- Guards the edge of a glass pot lid, centres the lid in the pot and strains the water when the pot is tipped. 100,000 a year, made without welding.
- Glass: 245 mm disc, 4 mm thick, edges rounded 1 mm.
- Pot mouth: 240 mm bore, 246 mm outside, flat rim with 0.8 mm chamfers. The pot may be cold when the lid is at 200 °C.
- A spout opens in the wall about 20 mm below the rim and is about 34 mm wide inside at the rim, plus rounded blends. It stands 90° from the handles. The lid must work either way round.
- Rivet heads stand 2.5 mm in from the pot wall, their tops 29 mm below the rim.
- Pieces over 5 mm stay in; 4 L of water out within a minute.
- Four handle tabs, 13.9 mm wide, bear on top near the glass edge, up to 150 N each.
- Dishwasher.

I press this from 0.6 mm stainless 304. A flat ring is flanged down inside for the skirt and up outside, then pierced; the upstand is rolled over the glass as a bead. The hole's edge stretches by nearly a fifth, which needs a ductile grade.

The bead is 5.2 mm high and lies flat on the glass for 3 mm, so the glass backs the steel under the tabs. Its flat underside rests on the pot. Food-safe silicone fills the bead round the glass edge: it keeps water out and stops the rim turning on the glass, so the drain holes stay square to the handles.

The skirt is 238.5 mm across at the top. At 200 °C it grows 0.7 mm and still enters a cold pot. It hangs 20 mm, clear of the rivet heads, and tapers 7° to leave water a path behind the holes. The gap at its foot is 3.2 mm, 4.1 at most with the lid off centre.

Each of two opposite groups has 22 holes of 4.5 mm, or 350 mm². The spout's slot, not these holes, should limit the flow; that needs a test. The lower edge is plain, with no hem to hold food.

The model, in FreeCAD:

```python
"""Lid rim."""

from math import cos, radians, sin, tan

import FreeCAD as App
import Part
from FreeCAD import Vector

BORE = 240  # the 24 cm cookware size
LID_R = 124.5
RIM_T = 0.6
PANE_T = 4
PANE_TOP = RIM_T + PANE_T
BEAD_H = PANE_TOP + RIM_T
BEAD_LAND = 3  # lies flat on the glass, which backs it under the tabs
SKIRT_GAP = 0.75  # a side, at the top; an oven-hot lid still enters a cold pot
SKIRT_R = BORE / 2 - SKIRT_GAP
SKIRT_H = 20  # ends in a plain, deburred edge that holds no food
SKIRT_TAPER = 7  # degrees; leads the lid in and leaves a way for water behind every drain hole
SKIRT_END_R = SKIRT_R - SKIRT_H * tan(radians(SKIRT_TAPER))
SKIRT_BEND_R = 1
DRAIN_D, DRAIN_PITCH = 4.5, 6
DRAIN_ROWS = [(4.5, 7), (9.7, 8), (14.9, 7)]  # depth and number of holes, within the spout's width
DRAIN_SPOTS = [((i - (count - 1) / 2) * DRAIN_PITCH, -depth) for depth, count in DRAIN_ROWS for i in range(count)]


def rim_section():
    """Skirt, seat, bead and land."""
    seat_r = LID_R - BEAD_H / 2
    land_r = seat_r - BEAD_LAND
    # unit normal of the skirt, towards the lid's axis
    normal = Vector(-cos(radians(SKIRT_TAPER)), 0, sin(radians(SKIRT_TAPER)))
    # centre of the bend between skirt and seat
    bend_r = SKIRT_R + SKIRT_BEND_R * tan(radians(90 - SKIRT_TAPER) / 2)
    bend = Vector(bend_r, 0, -SKIRT_BEND_R)
    inner_bend = SKIRT_BEND_R + RIM_T
    # unit vector from there to the middle of the bend
    mid_angle = radians(90 + (90 - SKIRT_TAPER) / 2)
    middle = Vector(cos(mid_angle), 0, sin(mid_angle))

    skirt_end = Vector(SKIRT_END_R, 0, -SKIRT_H)
    points = [
        skirt_end,
        bend + normal * SKIRT_BEND_R,
        Vector(bend_r, 0, 0),
        Vector(seat_r, 0, 0),
        Vector(seat_r, 0, BEAD_H),
        Vector(land_r, 0, BEAD_H),
        Vector(land_r, 0, PANE_TOP),
        Vector(seat_r, 0, PANE_TOP),
        Vector(seat_r, 0, RIM_T),
        Vector(bend_r, 0, RIM_T),
        bend + normal * inner_bend,
        skirt_end + normal * RIM_T,
    ]
    # points halfway along the arcs, by the index of the arc's start
    arcs = {
        1: bend + middle * SKIRT_BEND_R,
        3: Vector(LID_R, 0, BEAD_H / 2),
        7: Vector(LID_R - RIM_T, 0, BEAD_H / 2),
        9: bend + middle * inner_bend,
    }
    edges = []
    for i, start in enumerate(points):
        end = points[(i + 1) % len(points)]
        if i in arcs:
            edges.append(Part.Arc(start, arcs[i], end).toShape())
        else:
            edges.append(Part.LineSegment(start, end).toShape())
    return Part.Face(Part.Wire(edges))


rim = rim_section().revolve(Vector(0, 0, 0), Vector(0, 0, 1), 360)

# two groups of holes, so the lid fits either way round
drains = [
    Part.makeCylinder(DRAIN_D / 2, 2 * LID_R, Vector(-LID_R, y, z), Vector(1, 0, 0))
    for y, z in DRAIN_SPOTS
]

result = rim.cut(drains)
Part.show(result)
```
